We need the output shaft for a direct-drive camera gimbal axis. One design serves all three axes of the turret, 60 pieces a year.

Heights count from the output face, which bolts to the driven bracket: four M4 screws on a 16 mm radius, coming from the bracket's side. Two bearings, 20 x 32 x 7, sit at 6 to 13 and 33 to 40. A magnet carrier with a 20 mm bore fills the space between them. A slotted nut, M20 x 1 and 5 mm high, clamps the stack from 40 on.

The fixed housing begins at 6, outside a 33 mm opening. The shaft's output end must pass a 45 mm hole.

Two cables, 3 and 2 mm thick, run through the middle and twist by up to 135° each way. The worst load is 84 N across the axis, 140 mm out from the output face. Peak torque is 0.65 N m.

The overhung load decides the section. At the first bearing it makes 84 x 149.5 = 12.6 N m. A 20 mm journal with a 12 mm bore has a section modulus of 684 mm³, so the stress is 18 MPa. That is low enough for 6061-T6, and steel would only add mass to a turret that hangs out ahead.

The 12 mm bore leaves both cables loose, so they can twist over the shaft's whole length.

The flange is 44 mm across, to pass the 45 mm hole, and 5 mm thick for four M4 threads. A shoulder 23 mm across and 1 mm high meets only the bearing's inner ring, and keeps the flange 1 mm clear of the housing.

It is turned from bar, with both bearing seats and the nut's thread cut in one chucking so that they share one axis. The flange is tapped afterwards in a jig.

The part in FreeCAD (millimetres):

```python
"""Axis shaft."""

from math import cos, radians, sin

import FreeCAD as App
import Part
from FreeCAD import Vector

AXIS_OUT_R = 16
AXIS_SHAFT = [(6.5, 0), (21.5, 0), (22, 0.5), (22, 5), (11.5, 5), (11.5, 6), (10, 6), (10, 44.2), (9.2, 45), (6.5, 45), (6, 44.5), (6, 0.5)]


def polar(r, angle, z=0):
    return Vector(r * cos(radians(angle)), r * sin(radians(angle)), z)


def rod(start, end, d):
    """A cylinder from one point to another."""
    way = end - start
    return Part.makeCylinder(d / 2, way.Length, start, way)


def lathe(profile):
    """Revolves (radius, height) points about the Z axis."""
    points = [Vector(r, 0, z) for r, z in profile]
    face = Part.Face(Part.makePolygon(points + points[:1]))
    return face.revolve(Vector(0, 0, 0), Vector(0, 0, 1), 360)


def axis_screws(r, turn=45):
    return [polar(r, turn + 90 * k) for k in range(4)]


shaft = lathe(AXIS_SHAFT)
for p in axis_screws(AXIS_OUT_R):
    shaft = shaft.cut(rod(p, p + Vector(0, 0, 5), 4))

result = shaft
Part.show(result)
```
